Inside a mains-powered grill, cables must be held so that a pull never reaches the terminals. One clamp design is to serve three places, 900,000 a year.

- Each place has two round bosses, 8.4 mm across and 18 mm apart, for 3.5 mm screws. A saddle lies between them. Datum: the bosses' tops.
- Place 1: a rubber mains cord 7 mm across, on a saddle 7 mm down. It must hold against 60 N.
- Places 2 and 3: a sleeve with three leads side by side, 3.0 mm thick, on a saddle 4 mm down.
- Neither cable may be cut.
- Warm surroundings, next to live parts.

The cables differ, but the saddles' depths already allow for that, so one shape can work everywhere. It is a bar 27 × 9 × 3 mm that lies flat on the bosses, with a tooth reaching 1.6 mm down between them. The tooth squeezes the cord from 7 to 5.4 mm and the flat sleeve from 3.0 to 2.4 mm.

The tooth is 9 mm long, since the bosses leave 9.6 mm between them. Its flanks slope by 25° to a tip about 0.9 mm wide, which dents the rubber across the cord. The 60 N pull, and the sleeve's surface after clamping, are to be tested.

Glass-filled PA6 keeps its stiffness when warm, and the V0 grade resists flame beside live leads. The clamp is injection moulded with a straight pull; two 3.9 mm holes clear the screws.

The model, in FreeCAD:

```python
"""Cord clamp."""

import math

import FreeCAD as App
import Part
from FreeCAD import Vector

small_hole = 3.9
cord_d = 7
clamp_pitch = 18
clamp_size = (27, 9, 3)
clamp_tooth = 1.6

length, width, height = clamp_size
straight = length - width
r_bottom = width / 2
r_top = r_bottom - height * math.tan(math.radians(2))

# Straight middle of the slot, with drafted sides
x = -straight / 2
profile = Part.makePolygon([
    Vector(x, -r_bottom, 0),
    Vector(x, r_bottom, 0),
    Vector(x, r_top, height),
    Vector(x, -r_top, height),
    Vector(x, -r_bottom, 0),
])
middle = Part.Face(profile).extrude(Vector(straight, 0, 0))

# Rounded ends, each half a cone
half_cone = Part.makeCone(r_bottom, r_top, height, Vector(0, 0, 0), Vector(0, 0, 1), 180)
right_end = half_cone.rotated(Vector(0, 0, 0), Vector(0, 0, 1), -90)
right_end.translate(Vector(straight / 2, 0, 0))
left_end = half_cone.rotated(Vector(0, 0, 0), Vector(0, 0, 1), 90)
left_end.translate(Vector(-straight / 2, 0, 0))

# The wedge narrows along +Y, then is turned to point down
tooth_x = (cord_d + 2) / 2
tooth_y = 2.4 / 2
inset = clamp_tooth * math.tan(math.radians(25))
tooth = Part.makeWedge(
    -tooth_x, 0, -tooth_y, -tooth_y + inset, -tooth_x + inset,
    tooth_x, clamp_tooth, tooth_y, tooth_y - inset, tooth_x - inset,
).rotated(Vector(0, 0, 0), Vector(1, 0, 0), -90)

body = middle.multiFuse([right_end, left_end, tooth]).removeSplitter()

holes = [
    Part.makeCylinder(small_hole / 2, height + 2, Vector(x, 0, -1))
    for x in (-clamp_pitch / 2, clamp_pitch / 2)
]

result = body.cut(holes)
Part.show(result)
```
